This is the right-hand long member of a router's welded bed, 3,650 mm long, and 40 are needed a year. Measured from its front end, three posts stand under it at 128, 1,825 and 3,522 mm, and cross members meet its inner face, flush with its top, at 50 mm, from 300 to 2,540 mm in steps of 280, and at 2,790, 3,020 and 3,323 mm. Bars for a guide rail are welded to its outer face, 66 to 92 mm below the top, and carry up to 2,050 N from a moving gantry, 27 mm outside that face. A table rail, 80 mm in from the outer face, takes M5 screws 10 mm either side of all but the last; two guards take four M5 screws each, 30 mm in and 480 mm apart, from 50 and 1,590 mm. On the outer face, a cover's M5 screw sits 14 mm back and 18 mm down, and an M6 switch target 46 mm back and 25.5 mm down. The table is skimmed true after assembly.

The member has to be stiff between posts 1,697 mm apart, resist twist from a load outside its face, and weld easily to everything round it. A closed tube in S235 does all three, and before welding it only has to be sawn to length.

I take 152.4 x 101.6 x 4.76 mm, standing on its narrow side. With I = 7.3 x 10⁶ mm⁴, 2,050 N at mid-span gives 0.14 mm if the ends are taken as free to turn; the welded posts make it less. The skimmed table follows what sag remains.

The 24 table screws, eight guard screws, the cover screw and the switch target all thread straight into the 4.76 mm wall. They are drilled and tapped after the bed has been welded and stress-relieved, so that distortion doesn't move them.

CAD program (CadQuery, mm):

```python
"""Right side member. Its origin lies on the tube's axis, at the front end; +x points to the outer face, +y to the rear and +z up."""

import cadquery as cq

MAIN_TUBE = (101.6, 152.4, 4.76, 9.5)
BLOCK_HEIGHT = 30
BED_HALF, BED_LENGTH, BED_TOP = 1085, 3650, 683
SIDE_X = BED_HALF - MAIN_TUBE[0] / 2
CROSS_Y = (50, *range(300, 2541, 280), 2790, 3020)  # one under each joint of the base boards
Y_SEAT_TOP = 615
GUARD_LENGTH = 1540
GUARD_HOLES = (-720, -240, 240, 720)
GUARD_SCREW_X = 1055
APRON_SCREWS = [(68, 205), (68, 520), (14, 665)]
HOME_Y = 46  # the target trips its switch just beyond the stroke, and holds it on where the buffers touch
ZONE_PITCH = 670
T_RAIL_SCREW = 10
T_RAIL_SCREW_Y = [y + v for y in CROSS_Y for v in (-T_RAIL_SCREW, T_RAIL_SCREW)]
T_RAIL_X = [k * ZONE_PITCH / 2 for k in (-3, -1, 1, 3)]
LEG_Z = 670
BLOCK_PLATE_LOW = Y_SEAT_TOP + BLOCK_HEIGHT
SENSOR_Z = (BLOCK_PLATE_LOW + LEG_Z) / 2


def bar(width, height, radius):
    return cq.Workplane("XZ").rect(width, height).extrude(-BED_LENGTH).edges("|Y").fillet(radius)


def tube(width, height, wall, radius):
    return bar(width, height, radius).cut(bar(width - 2 * wall, height - 2 * wall, radius - wall))


width, height, wall, _ = MAIN_TUBE
top = [(T_RAIL_X[-1], y) for y in T_RAIL_SCREW_Y] + [(GUARD_SCREW_X, GUARD_LENGTH * k + y) for k in (0.5, 1.5) for y in GUARD_HOLES]
mid = BED_TOP - height / 2
top_face = cq.Workplane("XY", origin=(0, 0, height / 2))
outer_face = cq.Workplane("YZ", origin=(width / 2, 0, 0))

result = (
    tube(*MAIN_TUBE)
    .copyWorkplane(top_face)
    .pushPoints([(x - SIDE_X, y) for x, y in top])
    .hole(5, wall)
    .copyWorkplane(outer_face)
    .pushPoints([(APRON_SCREWS[2][0], APRON_SCREWS[2][1] - mid)])
    .hole(5, wall)
    .copyWorkplane(outer_face)
    .pushPoints([(HOME_Y, SENSOR_Z - mid)])
    .hole(6, wall)
)
```
